Design the insulating plate that carries one resistive circuit and three riveted terminals in a volume control. Coordinates are on the printed face, from the shaft axis, with x toward the pins.

- Spigot Ø6.1 at the centre. Stop post at +y: 3.5 mm wide, radius 6.85 to 8.15. Key at −y: 1.1 mm wide, from radius 7.55.
- Sleeve: steel; rim Ø15.5 to Ø16.5 on the printed face, but cut back 1.6 mm from it within ±44° of +x; tabs 2.3 mm wide at ±60° and ±120°.
- Terminals: Ø2.1 tubes at x = 8.4, y = 0 and ±5; heads Ø3.4; 1.3 mm claws at x = 10.8 to 11.2. The board is at x = 12.2.
- Wiper contacts: 4.95 to 6.05 mm and 3.5 to 4.0 mm from the axis, turning ±150° about −x.
- 50 kΩ, with 15% in the +y half; bare metal under the contacts at both ends.
- Front to back: 1.2 mm. Withstands soldering.
- 2,000,000 a year; laminate cannot be punched.

Soldering heat rules out a common thermoplastic, and laminate cannot be punched, so the plate is pressed from paper-filled phenolic at one 1.2 mm thickness. The circuit is screen-printed and baked on it.

A round head carries the track, and a 15 mm wide foot carries the terminals. The foot ends at x = 11.3, 0.9 mm short of the board. The centre hole is Ø6.2 and the terminal holes are Ø2.2. Rounded notches take the tabs, claws, key and post. The post's notch starts at radius 6.7, 0.35 mm outside the carbon.

The carbon is 1.7 mm wide, leaving 0.3 mm beside the contacts; the silver collector leaves 0.25 mm. Carbon covers 286° between silver lands and laps 2° onto each, so at ±150° the middle of the contact is 5° onto bare silver. Silver leads run to pads under the terminal heads. A lower-resistance ink over the +y half gives the 15%. With the carbon alone, each half would have 50%. The ink is a third print over the carbon, 1.7 mm wide, from 35° to 180°. With carbon of 5350 Ω a square and this ink at 1150 Ω a square, the halves have 7.6 and 42.9 kΩ.

CAD program (FreeCAD, mm):

```python
"""Front wafer. A phenolic plate with the circuit printed on top. z = 0 is the plain face and z = 1.2 the printed one, which is fitted away from the knob."""

from math import atan2, cos, degrees, hypot, radians, sin, tan

import FreeCAD as App
import Part
from FreeCAD import Vector

PIN_PITCH = 5
EYELET_X = 8.4
EYELET_ROOT_R = 0.1
WAFER_T = 1.2
HEAD_R, CROWN_R, CROWN_X = 8.1, 7.6, -1.1
LUG_Y, LUGS_W, LUG_SLOPE, LUG_R = 8.6, 3.8, 25, 0.25
FOOT_W, FOOT_FROM, FOOT_TO, FOOT_R = 15, 4.7, 11.3, 0.7
KEY_SLOT_W, KEY_SLOT_Y = 1.3, 7.3
TAB_NOTCH_W, TAB_NOTCH_X = 2.4, 7.35
CLAW_NOTCH_W, CLAW_NOTCH_X = 1.8, 10.4
NOTCH_R = 0.25
WAFER_HOLE_D, EYELET_HOLE_D = 6.2, 2.2
POST_NOTCH_W, POST_NOTCH_R = 3.7, 6.7  # in the front wafer, for the stop post
INK_T = 0.015
TRACK_R, TRACK_W, COLLECTOR_R, COLLECTOR_W = 5.5, 1.7, 3.75, 1
TRACK_IN, TRACK_OUT = TRACK_R - TRACK_W / 2, TRACK_R + TRACK_W / 2
LIVE_ANGLE, LAND_ANGLE, INK_LAP = 286, 15, 2  # carbon between the silver end lands, each land, and the carbon's lap onto it
LEAD_W, EYELET_PAD_D = 1.2, 3.2
SLEEVE_D = 16.5
TAB_ANGLES = (60, 120, 240, 300)

EYELETS = [(EYELET_X, y) for y in (-PIN_PITCH, 0, PIN_PITCH)]

ORIGIN = Vector(0, 0, 0)
Z_AXIS = Vector(0, 0, 1)
INK_BASE = Vector(0, 0, WAFER_T)


def polar(r, angle):
    return r * cos(radians(angle)), r * sin(radians(angle))


def upright_edges(shape):
    return [e for e in shape.Edges if abs(e.tangentAt(e.FirstParameter).z) > 0.99]


def rounded_plate(x, length, width, r, angle=0):
    """A plate with rounded corners that runs outward from x, turned about the shaft."""
    plate = Part.makeBox(length, width, WAFER_T, Vector(x, -width / 2, 0))
    return plate.makeFillet(r, upright_edges(plate)).rotated(ORIGIN, Z_AXIS, angle)


def sector(start, end):
    """A part of the track's ring."""
    sides = [
        Part.makeLine(Vector(*polar(TRACK_IN, a), WAFER_T), Vector(*polar(TRACK_OUT, a), WAFER_T))
        for a in (start, end)
    ]
    outer = Part.makeCircle(TRACK_OUT, INK_BASE, Z_AXIS, start, end)
    inner = Part.makeCircle(TRACK_IN, INK_BASE, Z_AXIS, start, end)
    return Part.Face(Part.Wire([sides[0], outer, sides[1], inner])).extrude(Vector(0, 0, INK_T))


def wafer_prints():
    """The silver, the carbon track and its taper zone, in the order of printing."""
    gap = 180 - LIVE_ANGLE / 2
    # two end lands, on which the fingers stand at the stops, and the collector ring
    collector = Part.makeCylinder(COLLECTOR_R + COLLECTOR_W / 2, INK_T, INK_BASE).cut(
        Part.makeCylinder(COLLECTOR_R - COLLECTOR_W / 2, INK_T, INK_BASE)
    )
    silver = [sector(start, start + LAND_ANGLE) for start in (gap - LAND_ANGLE, 360 - gap)]
    # a lead from each ends in a pad, which the riveted terminal clamps
    for r, y in (TRACK_R, -PIN_PITCH), (COLLECTOR_R, 0), (TRACK_R, PIN_PITCH):
        end = hypot(EYELET_X, y)
        lead = Part.makeBox(end - r, LEAD_W, INK_T, Vector(r, -LEAD_W / 2, WAFER_T))
        silver.append(lead.rotated(ORIGIN, Z_AXIS, degrees(atan2(y, EYELET_X))))
    for x, y in EYELETS:
        silver.append(Part.makeCylinder(EYELET_PAD_D / 2, INK_T, Vector(x, y, WAFER_T)))
    silver = collector.multiFuse(silver)
    for x, y in EYELETS:
        silver = silver.cut(
            Part.makeCylinder(EYELET_HOLE_D / 2 + EYELET_ROOT_R, INK_T, Vector(x, y, WAFER_T))
        )
    track = sector(gap - INK_LAP, 360 - gap + INK_LAP)
    # over the carbon's +y half, an ink of 1150 ohms a square on the carbon's 5350
    taper = sector(gap - INK_LAP, 180).translated(Vector(0, 0, INK_T))
    return silver, track, taper


lug_tip = LUGS_W / 2
lug_root = lug_tip + tan(radians(LUG_SLOPE))
lug = Part.Face(Part.makePolygon([
    Vector(-lug_tip, -LUG_Y, 0),
    Vector(lug_tip, -LUG_Y, 0),
    Vector(lug_root, 1 - LUG_Y, 0),
    Vector(-lug_root, 1 - LUG_Y, 0),
    Vector(-lug_tip, -LUG_Y, 0),
])).extrude(Vector(0, 0, WAFER_T))
wafer = Part.makeCylinder(HEAD_R, WAFER_T).fuse(lug).removeSplitter()
lug_corners = [
    e for e in upright_edges(wafer)
    if abs(e.CenterOfMass.x) < lug_root and -HEAD_R < e.CenterOfMass.y < -HEAD_R / 2
]
wafer = wafer.makeFillet(NOTCH_R, lug_corners)
wafer = wafer.fuse(Part.makeCylinder(CROWN_R, WAFER_T, Vector(CROWN_X, 0, 0))).removeSplitter()
wafer = wafer.fuse(rounded_plate(FOOT_FROM, FOOT_TO - FOOT_FROM, FOOT_W, FOOT_R)).removeSplitter()

# notches for the sleeve's tabs, the bushing's key and the terminals' claws
for a in TAB_ANGLES:
    wafer = wafer.cut(rounded_plate(TAB_NOTCH_X, HEAD_R, TAB_NOTCH_W, NOTCH_R, a))
wafer = wafer.cut(rounded_plate(KEY_SLOT_Y, HEAD_R, KEY_SLOT_W, NOTCH_R, 270))
for y in (-PIN_PITCH, 0, PIN_PITCH):
    claw_notch = rounded_plate(CLAW_NOTCH_X, HEAD_R, CLAW_NOTCH_W, NOTCH_R)
    wafer = wafer.cut(claw_notch.translated(Vector(0, y, 0)))
wafer = wafer.makeFillet(
    LUG_R, [e for e in upright_edges(wafer) if e.CenterOfMass.y < 0.01 - LUG_Y]
)

# notch for the stop post
notch = Part.makeBox(POST_NOTCH_W, SLEEVE_D, WAFER_T, Vector(-POST_NOTCH_W / 2, 0, 0))
notch = notch.cut(Part.makeCylinder(POST_NOTCH_R, WAFER_T))
notch = notch.makeFillet(
    NOTCH_R, [e for e in upright_edges(notch) if e.CenterOfMass.y < POST_NOTCH_R]
)
wafer = wafer.cut(notch)

wafer = wafer.cut(Part.makeCylinder(WAFER_HOLE_D / 2, WAFER_T))
for x, y in EYELETS:
    wafer = wafer.cut(Part.makeCylinder(EYELET_HOLE_D / 2, WAFER_T, Vector(x, y, 0)))

wafer = wafer.multiFuse(list(wafer_prints())).removeSplitter()

result = wafer
Part.show(result)
```
